The tilting head of a robot wrist is held by a gearbox on one side and, on the other, by a ball bearing on this hollow journal. A drive shaft runs through it.

Datum: the wrist body's flat side face; distances outward, mm. The body has a 40 mm bore, at least 10 deep, and four M4 threads on a 52 mm circle. A 40 x 1.5 O-ring lies in the bore's mouth, in a recess 44 wide and 1.15 deep. The head's bearing, 60 x 78 x 10, lies from 13 to 23. A lip seal for a 60 mm journal lies from 4 to 12. The drive shaft turns in two bearings, 15 x 28 x 7: one from 20 to 27, the other from 10 to 3 inside the face. Between them the shaft is 15 mm thick. A gear sweeps across the outer end at 28.

The head's bearing passes up to 4 kN at peak torque. Grease inside, water and dust outside. 400 a year.

Everything here is round and shares one axis, so the journal is turned from 42CrMo4 and its seats are ground.

A spigot of 39.97 mm centres it in the body's 40 mm bore and carries the 4 kN, so the four screws only resist the tilt. The spigot's seat has its middle 5.6 mm inside the face and the bearing has its own 18 mm outside, which makes 4 kN × 23.6 mm = 94 N m. The journal is 60.01 mm, a light press for the bearing's inner ring, and the lip seal runs on the same ground surface. A 64 mm collar, 4 mm thick at the outer end, stops the ring.

Inside, two 28 mm seats at the ends hold the shaft's bearings, pressed by 0.005 mm. Between them the bore narrows to 24.5 mm and gives each outer ring a shoulder.

The screws pass lengthwise through the wall on the 52 mm circle. Their heads are sunk 3.5 mm, so a 4 mm high M4 head stands 0.5 mm proud of the end and clears the passing gear by another 0.5 mm.

The O-ring closes the joint round the spigot, but the screw holes lie outside it. Left bare, the 1.25 mm of metal between them and the journal's rim would be all that keeps water from creeping in and up under the heads to the grease. So before the journal goes in, the body's side face is wiped free of grease and gets a film of anaerobic flange sealant round the four threads and out to where the journal's rim will lie. It is brushed on through the open lip seal, for the lip would wipe it off the journal's own end face. This sealant fills the joint but lets metal meet metal, so the screws keep their grip.

CAD program (FreeCAD, mm):

```python
"""Trunnion. The body's side face lies at z = -39, and outward is -z: the outer end is at z = -66."""

import math
import FreeCAD as App
import Part
from FreeCAD import Vector

PZ = Vector(0, 0, 1)
NZ = Vector(0, 0, -1)


def polar(radius, angle):
    return radius * math.cos(math.radians(angle)), radius * math.sin(math.radians(angle))


def circle(count, d, phase=0.5):
    return tuple(polar(d / 2, (k + phase) * 360 / count) for k in range(count))


CLEAR = {3: 3.4, 4: 4.5, 5: 5.5, 6: 6.6, 8: 9, 10: 11, 12: 13.5, 16: 17.5}
CHAMFER = 0.5
TIGHT = 0.01
SNUG = 0.005
B6812_BORE = 60
B6902_OUTSIDE = 28
HEAD_HALF = 39  # flange sealant on this face keeps water out of the screw holes; it is not drawn
SPIGOT_D = 40
CARRIER_SCREWS = circle(4, 52)
COVER_FACE = -66
OUTSIDE = ((64, -62), (B6812_BORE + TIGHT, -HEAD_HALF), (SPIGOT_D - 0.03, -29))
INSIDE = ((B6902_OUTSIDE - SNUG, -59), (24.5, -36), (B6902_OUTSIDE - SNUG, -29))
HEAD_SINK = 3.5  # the heads are sunk, for a gear passes over them


def turn(profile):
    """Revolves points (diameter, height) about the z axis."""
    points = [Vector(d / 2, 0, z) for d, z in profile]
    face = Part.Face(Part.makePolygon(points + points[:1]))
    return face.revolve(Vector(0, 0, 0), PZ, 360)


def stepped(start, steps, chamfer, way=1, least=0.4):
    """Points (diameter, z) of a stepped outside (way 1) or bore (way -1), with the ends and every step over least chamfered."""
    points, z0 = [], start
    for k, (d, z1) in enumerate(steps):
        for z, other, inward in ((z0, k - 1, 1), (z1, k + 1, -1)):
            rise = way * (d - steps[other][0]) if 0 <= other < len(steps) else math.inf
            c = min(chamfer, rise / 5) if rise > least else 0
            points += [(d - way * 2 * c, z), (d, z + inward * c)][::inward] if c else [(d, z)]
        z0 = z1
    return points


outside = stepped(COVER_FACE, OUTSIDE, CHAMFER)
inside = stepped(COVER_FACE, INSIDE, CHAMFER, -1)
trunnion = turn(outside + inside[::-1])

for x, y in CARRIER_SCREWS:
    # A flat counterbore for the head, then the clearance hole through the flange
    seat = Vector(x, y, COVER_FACE + HEAD_SINK)
    trunnion = trunnion.cut(Part.makeCylinder(8 / 2, HEAD_SINK + 1, seat, NZ))
    through = -HEAD_HALF - COVER_FACE + 1
    trunnion = trunnion.cut(Part.makeCylinder(CLEAR[4] / 2, through, Vector(x, y, COVER_FACE), PZ))

result = trunnion
Part.show(result)
```
